A gripper's piston rod must drive two cranks, one on each side, and slide through a sealed bushing. Take its lower end as zero.

That end sits 6.5 mm deep in a 14 mm piston socket with an O-ring, and an M6 screw enters it by 16 mm. The bushing has a 14 mm bore and lies between 29 and 51 mm with the piston down; the rod then rises 8 mm. The bushing and its seals are pushed on over the lower end.

The cranks' round noses, 5.88 mm across, act at 60.5 mm. Their centres are 5 to 5.5 mm from the rod's axis, and their tips come within 3.6 mm of it. The rod moves them up and down while they slide sideways. With the piston down, nothing may stand above 76 mm.

The pull is 1,181 N, all of it on one side if one finger touches first. Make 300 a year.

The rod needs a smooth surface for the seals and hard faces for the noses. It is turned from 16MnCr5, slotted, case-hardened and ground to 13.94 mm. Hard chrome of 0.01 mm brings it to 13.96 mm, with 0.04 mm play in the bushing.

Two opposed slots, 6 mm high, take the noses. They leave a web of 5.6 mm, whose face is 0.8 mm from the crank tips. With the whole pull on one side, about 5.3 mm off the axis, bending and tension in the web add up to about 105 N/mm². Radii of 1.5 mm in the slot roots ease the stress there.

The 6 mm of rod above the slots pulls the noses down. Total length is 69.5 mm. The lower end tapers over 2 mm to spare the seals, and its M6 thread is 18 mm deep, so the screw does not bottom.

CAD program (OpenSCAD, mm):

```openscad
// Piston rod.

$fn = 96;

FIT = 0.04;  // play of running and locating fits, taken off the inner piece
EDGE = 0.6;  // chamfer of outer edges
TAP_DRILL = 5;  // for M6
PIVOT_Z = 33.5;
STROKE = 8;
INNER_NOSE = 6;
CYL_H = 47.5;
FLOOR = 6;
SOCKET_Z = 10.5;
ROD_D = 14;
ROD_WEB = 5.6;
ROD_FILLET = 1.5;
ROD_CROWN = 6;
ROD_LEAD = 2;
ROD_THREAD = 18;
ROD_DRILL = 21;
ROD_PLATE = 0.01;  // hard chrome; the rod is drawn as ground, before plating
ROD_GROUND = ROD_D - FIT - 2 * ROD_PLATE;
ROD_SLOT_Z = CYL_H + PIVOT_Z - STROKE / 2 - FLOOR - SOCKET_Z;
ROD_L = ROD_SLOT_Z + INNER_NOSE / 2 + ROD_CROWN;
eps = 0.01;

// Blind tapped hole with its drill point, down from z = 0.
module tapped_hole(size, thread, drill) {
    r = size / 2;
    core = TAP_DRILL / 2;
    rotate_extrude()
        polygon([
            [0, eps], [r, eps], [r, -thread], [core, -thread],
            [core, -drill], [0, -drill - 0.6 * core]
        ]);
}

module rod_body() {
    r = ROD_GROUND / 2;
    rotate_extrude()
        polygon([
            [0, 0], [r - EDGE, 0], [r, ROD_LEAD],
            [r, ROD_L - EDGE], [r - EDGE, ROD_L], [0, ROD_L]
        ]);
}

module head_slot() {
    rotate([90, 0, 0])
        linear_extrude(2 * ROD_D, center = true)
            translate([ROD_WEB / 2, ROD_SLOT_Z - INNER_NOSE / 2])
                offset(r = ROD_FILLET)
                    offset(delta = -ROD_FILLET)
                        square([ROD_D, INNER_NOSE]);
}

difference() {
    rod_body();
    for (a = [0, 180])  // drive head
        rotate([0, 0, a])
            head_slot();
    rotate([180, 0, 0])
        tapped_hole(6, ROD_THREAD, ROD_DRILL);
}
```
